I need the plate that closes the end of a rail cart's girder in front of a wheel. Measure from the rail head and the cart's centre line. Above it is the end plate, 20 mm thick, with its lower edge at 490; your plate continues it downward in the same plane. Behind it end a level 20 mm seat plate (535 to 975 from the centre, underside at 385), two upright 20 mm webs centred at 615 and 895, and under the seat plate two bearing pads, each 120 wide and 12 thick, centred on those webs. Cover all those ends, pads included. It carries no payload, only knocks from things left on the track. It's indoors and painted with the frame. We need 120 a year.

This is a guard that also ties plate ends together, so it's flat S235, 20 mm thick to run flush with the end plate. It is plasma-cut, which suits that thickness and an outline with tabs.

The lower edge lies at 385, level with the seat plate's underside, and runs from 535 to 990. Two tabs, 120 wide, drop another 12 mm to 373 and cover the pad ends exactly, without lowering the whole edge.

The sides slope outward to 460 and 1,060 at the top. That makes the seam under the end plate 600 mm long and avoids a square step where the two plates meet.

The top edge is bevelled 4 mm from both faces, leaving a 12 mm land. The seam sees only knocks, so it needn't be welded through.

CAD program (build123d, mm):

```python
"""End lobe. Guards a wheel, welded edge to edge under the end plate; its two tabs cover the ends of the bearing pads.

Drawn lying flat: X runs outward from the cart's centre line, Y up from the rail head, Z through the thickness.
"""

from build123d import *

deck_z = 650
tread_d = 500
axle_z = tread_d / 2
wheel_x = 755
box_offset = 140                            # middle of a wheel to each of its bearings
plate_t = 20
under_z = deck_z - plate_t
fascia = (140, 60, 8)                       # channel: height, flange, wall
fascia_z = under_z - fascia[0]
inner_x, outer_x = wheel_x - box_offset, wheel_x + box_offset
pad_w = 120
top_pad_t = 12
lobe_bevel = 4                              # of the seam between an end plate and its lobes
box_face = 115                              # axle to the two feet of a bearing box
insulation_t, shim_t, leaf_t = 3, 3, 2
shim_pack = (leaf_t, shim_t)                # the shims between a bearing box and its pad, as built
pack_t = sum(shim_pack)
pad_z = axle_z + box_face + insulation_t + pack_t
seat_z = pad_z + top_pad_t
lobe = (460, 535, 990, 1060)                # corners of a lobe under the end plate, from the middle outward


def outline(*corners):
    """A closed sketch through corners (x, y), or (x, y, radius) where the corner is rounded."""
    with BuildSketch() as sketch:
        Polygon(*[c[:2] for c in corners], align=None)
        for x, y, radius in (c for c in corners if len(c) == 3):
            fillet(sketch.vertices().sort_by_distance((x, y, 0))[0], radius)
    return sketch.sketch


tabs = [corner for x in (inner_x, outer_x) for corner in ((x - pad_w / 2, seat_z), (x - pad_w / 2, pad_z), (x + pad_w / 2, pad_z), (x + pad_w / 2, seat_z))]
with BuildPart() as part:
    extrude(outline((lobe[0], fascia_z), (lobe[1], seat_z), *tabs, (lobe[2], seat_z), (lobe[3], fascia_z)), plate_t)
    chamfer(part.edges().filter_by(Axis.X).group_by(Axis.Y)[-1], lobe_bevel)

result = part.part
```
